Pressed onto a 35 mm rail, a three-pole breaker hooks over the upper lip, which enters a slot 1.1 mm wide by 2 mm, and is locked under the lower one by two sliding catches, 2,000 of them a year. In mm below the rail's centre, and behind its front face: the lower lip is 1 thick and ends at 17.5; the case guides the catch in a channel 12.2 wide, from 1.0 to 3.2 behind the face, as far as the case's end at 42; a 4 mm coil spring lies between 22.7 and 29.5, its axis 0.9 in front of the face, and pushes the catch upward, against a stop in the case at 21.2, with 5 N at rest and 10 N when it is drawn back 2. The catch may be as wide as the 18 mm pole at the lip, where the case is open as far as 20.35, must snap in by itself, and has to be released with a tool from below, where a duct leaves 34 free.

A catch that snaps by itself needs a sloping nose. This one recedes 2.55 mm over 3 mm of depth and runs out to 18.05, at the heel, so that it meets the lip's edge at 17.5 and the lip pushes the catch down; a slope that ended at 17.35, inside that edge, would leave a blunt back to land on the lip. The slope alone is not enough. The case must tilt by 7 to 8 degrees to bring the nose before the lip, and a slot 1.1 mm wide throughout its upper hook then holds it more than 1 mm too high, so that even this nose lands on the lip. The case's designer is therefore asked to widen the hook's slot from 1.1 mm at its root to 1.4 mm at the hook's tip: tilted by 8 degrees, a lip 1 mm thick and 2 mm deep in the slot needs 1 / cos 8° + 2 x tan 8° = 1.29 mm there. Once home the catch reaches 2 mm behind the lip, with 0.1 mm of play. The nose is 17.4 mm wide, nearly the whole pole, and spreads the hold along the lip; the rest is a 12 x 2 mm strip that runs in the channel. The spring pushes on a lug 3.8 mm wide and 1.5 mm thick. With the catch drawn back, 10 N acts 2 mm above the lug's root: 10 x 2 / 1.4 = 14 MPa, which plain PA6 bears easily. The strip stands 8.5 mm out of the case and has a 6 x 2 mm slot for a screwdriver. The mould parts at the strip's front face, with the lug on one side and strip and nose on the other, so there are no slides.

CAD program (OpenSCAD, mm):

```openscad
// Breaker clip.

$fn = 96;

FOOT = 17.65;
FOOT_SLOT = 1.1;
FOOT_HOOK = 15.5;
FOOT_DEPTH = 4.5;
DRAFT = 0.5;
MODULE = 18;
BREAKER_L = 84;
CLIP_W = 12;
CLIP_T = 2;
CLIP_LUG = [-22.7, -21.2];
CLIP_LUG_W = 3.8;
CLIP_LUG_H = 3.8;
CLIP_NOSE_W = MODULE - 0.6;
CLIP_HEEL = FOOT + 0.5;
CLIP_R = 2.5;

end = BREAKER_L / 2 + 8.5;
top = -FOOT_SLOT;
eps = 0.01;

module rounded_rect(w, l, r) {
    offset(r = r) square([w - 2 * r, l - 2 * r], center = true);
}

// Strip with its outer corners rounded and a slot near that end.
module strip() {
    difference() {
        translate([0, 0, top]) mirror([0, 0, 1]) linear_extrude(CLIP_T)
            hull() {
                for (x = [-1, 1])
                    translate([x * (CLIP_W / 2 - CLIP_R), CLIP_R - end]) circle(CLIP_R);
                translate([-CLIP_W / 2, -FOOT - 1]) square([CLIP_W, 1]);
            }
        translate([0, 4 - end, top - CLIP_T - eps])
            linear_extrude(CLIP_T + 2 * eps) rounded_rect(6, 2, 0.5);
    }
}

// The nose, nearly as wide as the pole. Its slope runs out to the heel, past the edge of the IEC 60715 rail's lip, and rides over it.
module nose() {
    rotate([90, 0, 90])
        linear_extrude(CLIP_NOSE_W, center = true)
            polygon([
                [-FOOT_HOOK, top],
                [-FOOT_HOOK, top - 0.4],
                [0.1 - CLIP_HEEL, -FOOT_DEPTH],
                [-CLIP_HEEL, top]
            ]);
}

// The spring pushes on the lug, which narrows toward its end and is rooted in the strip.
module lug() {
    root = CLIP_T / 2;
    l = CLIP_LUG[1] - CLIP_LUG[0];
    low = 2 * root * tan(DRAFT);
    high = -2 * CLIP_LUG_H * tan(DRAFT);
    translate([0, (CLIP_LUG[0] + CLIP_LUG[1]) / 2, top - root])
        linear_extrude(CLIP_LUG_H + root,
                       scale = [(CLIP_LUG_W + high) / (CLIP_LUG_W + low), (l + high) / (l + low)])
            square([CLIP_LUG_W + low, l + low], center = true);
}

module breaker_clip() {
    union() {
        strip();
        nose();
        lug();
    }
}

breaker_clip();
```
